One of the lathe's two speed levers turns a tube that enters the gearbox. On the tube's inner end we need a part that turns this swing into a push on a gear fork: 46 mm each way for 35 degrees.

Datum: the tube's axis and inner end.

- Tube: 31.95 mm outside, 20 inside. The other lever's shaft turns in it and must stay free.
- The tube has a drilled seat, 8.5 across and 4 deep, 7 mm from its end. Seen by the operator, it lies 90 degrees anticlockwise from the direction in which the part should reach.
- Fork: it starts 1 mm behind the tube's end. Its upright slot is 10.1 wide, with a centre line from 64 to 81.6 mm off the axis.
- The housing's boss ends 14.3 mm in front of the tube's end.

The operator may pull 200 N at 104 mm radius. Splashing oil; 120 pieces a year.

A reach of 80 mm gives the stroke: 80 x sin 35° = 46 mm. The pin then moves between 65 and 80 mm off the axis, inside the fork's slot.

The crank is milled from flat C45 bar, 14 mm thick. That leaves 0.3 to the boss and 1 to the fork.

A pin right through the tube would lock the inner shaft. An M8 set screw therefore enters from one side and stands in the drilled seat. The lever's 200 N x 0.104 m = 20.8 N m puts 1.3 kN on it at 16 mm radius, or about 40 MPa over its 33 mm² core. The hub is 48 across, which gives the screw 8 mm of thread.

The far hole is 9.98, so a 10 mm dowel presses in as the crank pin. The 22 mm arm leaves 6 mm of steel on each side of it. Radii of 8 blend arm and hub.

The model, in OpenSCAD:

```openscad
// Coarse crank.

$fn = 96;

DOWEL = 0.02;
COARSE_CRANK = 80;  // radius
THICKNESS = 14;
eps = 0.01;

module slot(width, length) {
    hull() {
        circle(d = width);
        translate([length, 0]) circle(d = width);
    }
}

// Flat shapes as one sketch, with its inner corners rounded.
module blended(radius) {
    offset(r = -radius) offset(delta = radius) children();
}

module hole(d) {
    translate([0, 0, -eps]) cylinder(d = d, h = THICKNESS + 2 * eps);
}

// A hole that points outward from the Z axis.
module cross_hole(d, r0, r1, z, angle = 0) {
    rotate([0, 0, angle])
        translate([r0, 0, z])
            rotate([0, 90, 0])
                cylinder(d = d, h = r1 - r0 + eps);
}

module crank(radius, bore = 20) {
    difference() {
        linear_extrude(THICKNESS)
            blended(8) {
                circle(d = bore + 16);
                slot(22, radius);
            }
        hole(bore);
        translate([radius, 0, 0]) hole(10 - DOWEL);
    }
}

difference() {
    crank(COARSE_CRANK, 32);
    cross_hole(8, 0, 24, THICKNESS / 2, 90);
}
```
